- The lid of a delivery robot's cabin: control panel for guests, roof for the electronics below.
- Datum: robot's centre at floor level; x left, y rear, z up.
- It covers the cabin's edge, 0.3 mm clear of it. This edge, formed by two side shells and a rear panel, spans x ±200 and y −184 to 188, level at z 930 behind y 66 and falling 13° forward to 872.
- Held down on four M4 posts, tops at z 897, at (±80, −65) and (±80, 25). No screw may show.
- Touch screen: 204 × 130 × 7 mm, steel back, tilted toward the guest and removable for service without tools in its face.
- Stop button for a 16 mm hole at (−142, 10), struck by a palm; antenna 54 × 4 mm at (0, 103); loudspeaker 60 mm at (134, 106).
- At the front it carries a small pane with its back at y −184, z 844 to 871, clear of a camera within x ±32.
- Overall height: below 1,000 mm. 2,000 a year.

The screen can hide the screws, because all four posts lie within its outline. The screen therefore rests in a tub, on a plane sloping 16°, with 2 mm below it for magnets that grip its steel back. A suction cup lifts it off, and four wells in the tub's floor lead down to the posts.

Slope, tub, wells and speaker seat in one piece call for moulding. PC-ABS, 3 mm thick, is tougher than plain ABS under a palm that strikes the stop button. The button sits in its own well on a flat seat with a 16.2 mm hole.

The rim follows the cabin's edge and overhangs it by 1 mm, which hides small differences between the mouldings. The highest facet is at z 961. The antenna lies in a shallow well, and 25 holes of 3 mm let the speaker sound. Two tongues 16 mm wide at x ±46 hang down at the front to carry the pane, outside the camera. Inside corners under the cover, in the tub and in the button's well are rounded by 0.75 to 1.5 mm. Those on the floors of the other wells and at the tongues' roots are sharp as drawn; the roots carry only the small pane.

The model, in CadQuery:

```python
"""Top cover."""

import math
import cadquery as cq

WALL = 3  # thickness of the cover
DRAFT = 1  # degrees
CORNER_R, ROOT_R = WALL / 2, WALL / 4  # inside a moulding: between two walls; at the root of a rib, boss or step
LUG_DRAFT = 0.55
KEY_HOLE = 16.2
CABIN_ROWS = [
    (346, 229, 229, 229, 2.0, 2.0),
    (420, 213, 214, 212, 2.5, 2.4),
    (494, 196, 199, 195, 3.6, 3.4),
    (568, 185, 190, 184, 5.6, 5.0),
    (642, 181, 186, 180, 7.5, 6.4),
    (716, 183, 185, 180, 8.0, 6.6),
    (790, 188, 184, 182, 8.0, 6.5),
    (864, 195, 184, 184, 8.0, 6.3),
    (938, 202, 184, 186, 8.0, 6.0),
]
CROWN = 0.1  # share of an ellipse in each section, which keeps the sides from going flat
ROOF_Z, ROOF_KINK, ROOF_SLOPE = 930, 66, math.tan(math.radians(13))
VISOR_Y = -184
TONGUE_X, TONGUE_W, TONGUE_Z = 46, 16, 858  # two tongues of the top cover carry it
PANEL_TOP_Y = 188
LID_RIM, LID_TOP, LID_OVER = 8, 961, 1
LID_SLOPE = 16
LID_CROWN = (110, -114, 138, 8)  # half width, front, rear and corner of the flat facets
SCREEN_W, SCREEN_L, SCREEN_T, SCREEN_Y = 204, 130, 7, -20
CATCH_T = 2
PUCK_D, PUCK_Y, PUCK_T = 54, 103, 4
GRILLE_AT, GRILLE_PITCH, GRILLE_D = (134, 106), 9, 3
READER, READER_R = [(132, -62), (170, -72), (170, -8), (132, -18)], 4  # a field sunk 1 mm on the left, which leaves 2 mm of wall; no reader is fitted
TOP_STOP_AT = (-142, 10, 931)
TOP_STOP_WELL = 28
LID_POSTS, LID_SEAT = [(x, y) for x in (-80, 80) for y in (-65, 25)], 897
SPEAKER_Z = 930


def tan(degrees):
    return math.tan(math.radians(degrees))


def polar(r, degrees):
    return cq.Vector(r * math.cos(math.radians(degrees)), r * math.sin(math.radians(degrees)), 0)


def peg(at, d, length, draft):
    """An upright cylinder of diameter d from at, widening by draft."""
    return cq.Workplane(obj=cq.Solid.makeCone(d / 2, d / 2 + length * tan(draft), length, cq.Vector(*at), cq.Vector(0, 0, 1)))


def inside_corners(part, angle=45):
    """The edges at which two faces of the part meet in a hollow corner, sharper than angle."""
    solid = part.val()

    def hollow(edge):
        faces = edge.ancestors(solid, "Face").Faces()
        if len(faces) != 2:
            return False
        middle = edge.positionAt(0.5)
        out, other = [face.normalAt(middle).normalized() for face in faces]
        # beside a hollow corner, the point in front of one face and behind the other is in the material
        return math.degrees(out.getAngle(other)) > angle and solid.isInside(middle + (out - other) * 0.01)

    return part.edges().filter(hollow)


def row_at(z):
    low, high = next((a, b) for a, b in zip(CABIN_ROWS, CABIN_ROWS[1:]) if z <= b[0] or b is CABIN_ROWS[-1])
    return tuple(u + (v - u) * (z - low[0]) / (high[0] - low[0]) for u, v in zip(low, high))


def skin_point(row, angle, inset=0):
    """The point of a section in that direction from its middle, moved in by inset."""
    z, half, front, rear, n_front, n_rear = row

    def at(degrees):
        way = polar(1, degrees)
        reach, n = (rear, n_rear) if way.y > 0 else (front, n_front)
        u, v = abs(way.x / half), abs(way.y / reach)
        return way * ((1 - CROWN) * (u ** n + v ** n) ** (-1 / n) + CROWN / math.hypot(u, v)) + cq.Vector(0, 0, z)

    along = (at(angle + 0.1) - at(angle - 0.1)).normalized()
    return at(angle) + cq.Vector(-along.y, along.x, 0) * inset


def roof_z(y):
    return ROOF_Z - max(ROOF_KINK - y, 0) * ROOF_SLOPE


def crown_z(y):
    return LID_TOP - max(ROOF_KINK - y, 0) * tan(LID_SLOPE)


def rim_point(angle, inset, rise):
    """A point of the top cover's rim: it follows the shells, and the rear panel behind."""
    z = ROOF_Z
    for _ in range(4):
        point = skin_point(row_at(z), angle, inset - LID_OVER)
        z = roof_z(point.y)
    fill = min(max((90 - abs(90 - angle) - 38) / 14, 0), 1) if 0 < angle < 180 else 0
    fill = fill * fill * (3 - 2 * fill)
    y = point.y + fill * ((PANEL_TOP_Y + LID_OVER - inset - point.y) if abs(90 - angle) <= 38 else 7)
    return cq.Vector(point.x, y, roof_z(y) + rise)


def lid_edges(points):
    """Ten edges round the cover from the runs of points on its left side: front, corner, side, side, corner, rear."""
    other = lambda run: [cq.Vector(-p.x, p.y, p.z) for p in run[::-1]]
    runs = [other(points[0])[:-1] + points[0], *points[1:5], points[5] + other(points[5])[1:], *[other(run) for run in points[4:0:-1]]]
    return [cq.Edge.makeSpline(run) for run in runs]


def lid_rim(inset, rise):
    kink = 19
    for _ in range(6):
        kink += (ROOF_KINK - rim_point(kink, inset, rise).y) / 4
    marks = (-90, -50, -35, kink, 34, 52, 90)
    runs = [[rim_point(a + (b - a) * k / 6, inset, rise) for k in range(7)] for a, b in zip(marks, marks[1:])]
    runs[2][-1] = runs[3][0] = cq.Vector(runs[3][0].x, ROOF_KINK, ROOF_Z + rise)
    return lid_edges(runs)


def lid_crown(drop):
    half, front, rear, r = LID_CROWN
    arc = lambda y, start: [cq.Vector(half - r, y, 0) + polar(r, start + 15 * k) for k in range(7)]
    line = lambda a, b: [cq.Vector(*a) + (cq.Vector(*b) - cq.Vector(*a)) * (k / 6) for k in range(7)]
    runs = [line((0, front), (half - r, front)), arc(front + r, -90), line((half, front + r), (half, ROOF_KINK)), line((half, ROOF_KINK), (half, rear - r)), arc(rear - r, 0), line((half - r, rear), (0, rear))]
    return lid_edges([[cq.Vector(p.x, p.y, crown_z(p.y) - drop) for p in run] for run in runs])


def lid_caps(edges):
    """The sloping and the level face that close a ring of edges."""
    kink = cq.Edge.makeLine(edges[3].startPoint(), edges[7].endPoint())
    rings = [[*edges[8:], *edges[:3], kink], [*edges[3:8], kink]]
    return [cq.Face.makeFromWires(cq.Wire.assembleEdges(ring)) for ring in rings]


def lid_body(inset=0):
    """The faceted body of the top cover, or the room under it."""
    rings = [lid_rim(inset, 0.3 - 2 * inset), lid_rim(inset + 0.3, LID_RIM - 0.75 * inset), lid_crown(inset * 1.03)]
    facets = [cq.Face.makeRuledSurface(a, b) for low, high in zip(rings, rings[1:]) for a, b in zip(low, high)]
    shell = cq.Shell.makeShell(facets + lid_caps(rings[0]) + lid_caps(rings[-1]))
    return cq.Workplane(obj=cq.Solid.makeSolid(shell).fix())


SCREEN_PLANE = cq.Plane(origin=(0, SCREEN_Y, crown_z(SCREEN_Y) - SCREEN_T), xDir=(1, 0, 0), normal=(0, -tan(LID_SLOPE), 1))
TUB_PLANE = cq.Workplane(SCREEN_PLANE).workplane(offset=-CATCH_T)
SCREEN_LEAD = (0, 5)


def screen_tub(more=0):
    """The pocket that the screen lies in, or the tub round it."""
    half = SCREEN_L / 2 * math.cos(math.radians(LID_SLOPE))
    low, high = SCREEN_Y - half - 2.2, SCREEN_Y + half + 0.4
    field = cq.Sketch().rect(2 * (SCREEN_W / 2 + 0.3 + more), high - low + 2 * more).vertices().fillet(2 + more)
    return (
        cq.Workplane("XY", origin=(0, (low + high) / 2, LID_SEAT))
        .placeSketch(field)
        .extrude(LID_TOP + 10 - LID_SEAT, taper=-DRAFT / 2)
        .intersect(TUB_PLANE.workplane(offset=-more).rect(600, 600).extrude(200))
        .faces("<Z").edges().fillet(ROOT_R + more)
    )


def lid_wells(more=0):
    """Wells for the four screws, the red button and the antenna, or the walls round them."""
    wells = [((x, y, LID_SEAT + WALL), 13) for x, y in LID_POSTS] + [(TOP_STOP_AT, TOP_STOP_WELL), ((0, PUCK_Y, LID_TOP - PUCK_T + 1.5), PUCK_D + 0.6)]
    return [peg((x, y, z - more), d + 1.7 * more, 70, DRAFT) for (x, y, z), d in wells]


room_under = lid_body(WALL)
mid_wall = lid_body(WALL / 2)

cover = lid_body().cut(room_under)
cover = inside_corners(cover, 60).fillet(CORNER_R)

for tub in [screen_tub(WALL), *lid_wells(WALL)]:
    cover = cover.union(tub.intersect(mid_wall))
under_tub = TUB_PLANE.workplane(offset=-WALL / 2).rect(600, 600).extrude(-200)
for well in lid_wells(WALL)[:len(LID_POSTS)]:
    cover = cover.union(well.intersect(under_tub))  # the screws' wells reach down to the posts
cover = inside_corners(cover, 60).fillet(ROOT_R)

cover = cover.union(peg((*GRILLE_AT, SPEAKER_Z), 60, 40, DRAFT).intersect(mid_wall))  # the speaker's seat
cover = inside_corners(cover, 60).fillet(ROOT_R)
room = (
    peg((*GRILLE_AT, SPEAKER_Z), 56, 40, -DRAFT)
    .intersect(room_under)
    .faces("%CONE").edges()
    .filter(lambda edge: edge.BoundingBox().zmin > SPEAKER_Z + 1)
    .fillet(ROOT_R)
)
cover = cover.cut(room)

tongue_top = roof_z(VISOR_Y) + LID_RIM / 2
tongues = (
    cq.Workplane("XY", origin=(0, VISOR_Y + WALL / 2, tongue_top))
    .pushPoints([(-TONGUE_X, 0), (TONGUE_X, 0)])
    .rect(TONGUE_W, WALL)
    .extrude(TONGUE_Z - tongue_top, taper=LUG_DRAFT)
)
cover = cover.union(tongues)

for pocket in [screen_tub(), *lid_wells()]:
    cover = cover.cut(pocket)
cover = inside_corners(cover).edges(cq.selectors.NearestToPointSelector(TOP_STOP_AT)).fillet(ROOT_R)

reader = (
    cq.Workplane("XY", origin=(0, 0, LID_SEAT))
    .polyline(READER).close()
    .extrude(LID_TOP - LID_SEAT)
    .edges("|Z").fillet(READER_R)
    .cut(lid_body(1))
)
cover = cover.cut(reader)

below = cq.Workplane("XY", origin=(0, 0, LID_SEAT - 10))
cover = (
    cover
    .cut(below.center(*GRILLE_AT).rarray(GRILLE_PITCH, GRILLE_PITCH, 5, 5).circle(GRILLE_D / 2).extrude(100))
    .cut(below.pushPoints(LID_POSTS).circle(2.25).extrude(100))
    .cut(below.pushPoints([TOP_STOP_AT[:2]]).circle(KEY_HOLE / 2).extrude(100))
    .cut(below.pushPoints([SCREEN_LEAD]).rect(40, 20).extrude(100).edges("|Z").fillet(5))
    .cut(below.pushPoints([(0, PUCK_Y)]).circle(4).extrude(100))
)

result = cover
```
